A small bench drill has a shallow groove along one edge of its table. In it goes a scale from which the user reads distances, starting at the drill or at the edge of the work.

- Groove: floor 8 mm wide, 1.2 mm deep, both flanks leaning inward at 45° to a 5.6 mm mouth. It is 173 mm long and open at one end.
- Reads 0 to 100 mm in single millimetres, with fives and tens easy to pick out.
- A fingertip slides it to a new zero, without tools. It then stays there against vibration and a passing sleeve, so a drag of a few newtons is right.
- Work slides across the table, so nothing may stand above it.
- Chips, dust and a little oil.
- 8,000 a year.

The scale must slide and yet hold, so I let the strip be its own spring. It is ABS sheet, 104 × 6.1 × 0.8 mm, cut with a 1 mm bow edgewise. At the height of its top face the groove is 8 − 2 × 0.8 = 6.4 mm wide. That leaves 0.3 mm of room, so the bow is sprung by 0.7 mm.

As a beam on its ends it pushes sideways with 48 × 2,300 × 15.1 × 0.7 / 104³ = 1.0 N. The 45° flanks wedge it down on the floor and raise the sum of the contact forces to about 5 N. At a friction of 0.4 it drags with 2 N. The bending stress is only about 5 MPa.

The top lies 0.4 mm below the table. A laser cuts the outline and engraves the ticks in one set-up, so the bow costs nothing extra. Ticks are 1.5, 2.5 and 3.5 mm long for ones, fives and tens, and start at least 0.5 mm from the bowed edge.

CAD program (CadQuery, mm):

```python
"""Table scale."""

import cadquery as cq

SCALE_L = 100
SCALE_W = 6.1
SCALE_T = 0.8
SCALE_BOW = 1


def scale_ticks(length):
    """Place and length of each millimetre tick."""
    return [(mm + 2, 3.5 if mm % 10 == 0 else 2.5 if mm % 5 == 0 else 1.5) for mm in range(length + 1)]


length = SCALE_L
bow = SCALE_BOW

near, far = (y - bow / 2 for y in (-SCALE_W / 2, SCALE_W / 2))
strip = (
    cq.Workplane("XY")
    .moveTo(0, near)
    .threePointArc((length / 2 + 2, near + bow), (length + 4, near))
    .lineTo(length + 4, far)
    .threePointArc((length / 2 + 2, far + bow), (0, far))
    .close()
    .extrude(SCALE_T)
)

ticks = cq.Workplane("XY", origin=(0, 0, SCALE_T))
for x, tick in scale_ticks(length):
    ticks = ticks.moveTo(x, (SCALE_W - bow) / 2 - 0.5 - tick / 2).rect(0.15, tick)

result = strip.cut(ticks.extrude(-0.3))
```
